A sack gripper hangs from a robot's tool flange. This is its top member. Positions are from the flange axis.

- Flange to ISO 9409-1-125-6-M10: Ø160, six M10 threads on Ø125, the first at 30°, and a Ø10 dowel at 0° on the same circle. A loose centring ring, Ø79.95 × 13.7, sits 8 mm deep in the flange.
- Cables come down through a Ø60 passage.
- Two upright side plates hang below, 224 wide and 16 thick, with their middles at y = ±104. Each has M8 threads in its top edge at x = −60, 0 and 60.
- Load: 2 kN downward and a tilting moment of 500 N m.
- Everything here counts against the robot's payload.
- 0 to 55 °C, dust; 400 a year.

Payload counts, so the plate is aluminium 6061-T6, 224 × 224 mm to match the side plates' outer faces.

Strength is not critical. The tilting moment and half the downward load put 500 / 0.208 + 1,000 = 3,400 N on one side plate, 41.5 mm outside the nearest flange screw. That is 141 N m on a section of 224 × 20 mm, about 10 MPa. The 20 mm are set by the fits: a Ø80 recess 6 mm deep takes the rest of the centring ring, and the dowel gets a 10 mm reamed hole.

Six 11 mm holes let the M10 screws go up from below. Six 9 mm holes take the side plates' screws from above, where their heads clear the Ø160 flange. A Ø60 hole continues the passage.

All bores and holes are cut from one face in one set-up, so pilot, dowel and side plates stay true to each other.

CAD program (CadQuery, mm):

```python
"""Adapter plate."""

import math
import cadquery as cq

CLEAR = {8: 9, 10: 11}
LEAD = 1
FLANGE_PCD = 125
FLANGE_PILOT = 80
FLANGE_DOWEL = 10
PASSAGE = 60
FRAME = 224
DECK = 20
SIDE_THICK = 16
SIDE_SCREW_X = (-60, 0, 60)

SIDE_SCREWS = [(x, side * (FRAME - SIDE_THICK) / 2) for side in (-1, 1) for x in SIDE_SCREW_X]

# Plate with the flange pilot and the passage
plate = (
    cq.Workplane("XY")
    .box(FRAME, FRAME, DECK, centered=(True, True, False))
    .edges("|Z")
    .fillet(3)
    .faces(">Z")
    .workplane(origin=(0, 0, DECK))
    .cboreHole(PASSAGE, FLANGE_PILOT, 6)
    .faces(">Z")
    .edges(cq.selectors.RadiusNthSelector(-1))
    .chamfer(LEAD)
)

# Tool and side screws
plate = (
    plate.faces(">Z")
    .workplane(origin=(0, 0, DECK))
    .polarArray(FLANGE_PCD / 2, 30, 360, 6)
    .hole(CLEAR[10])
    .faces(">Z")
    .workplane(origin=(0, 0, DECK))
    .pushPoints(SIDE_SCREWS)
    .hole(CLEAR[8])
)

# Reamed dowel hole, with its drilled end and a broken mouth
r = FLANGE_DOWEL / 2
core = (FLANGE_DOWEL - 0.3) / 2
depth = 10
drill = depth + 2
point = math.tan(math.radians(90 - 140 / 2))
dowel = (
    cq.Workplane("XZ", origin=(FLANGE_PCD / 2, 0, DECK))
    .polyline([
        (0, -drill - core * point),
        (core, -drill),
        (core, -depth),
        (r, -depth),
        (r, -0.5),
        (r + 0.5, 0),
        (0, 0),
    ])
    .close()
    .revolve(360, (0, 0, 0), (0, 1, 0))
)

result = plate.cut(dowel)
```
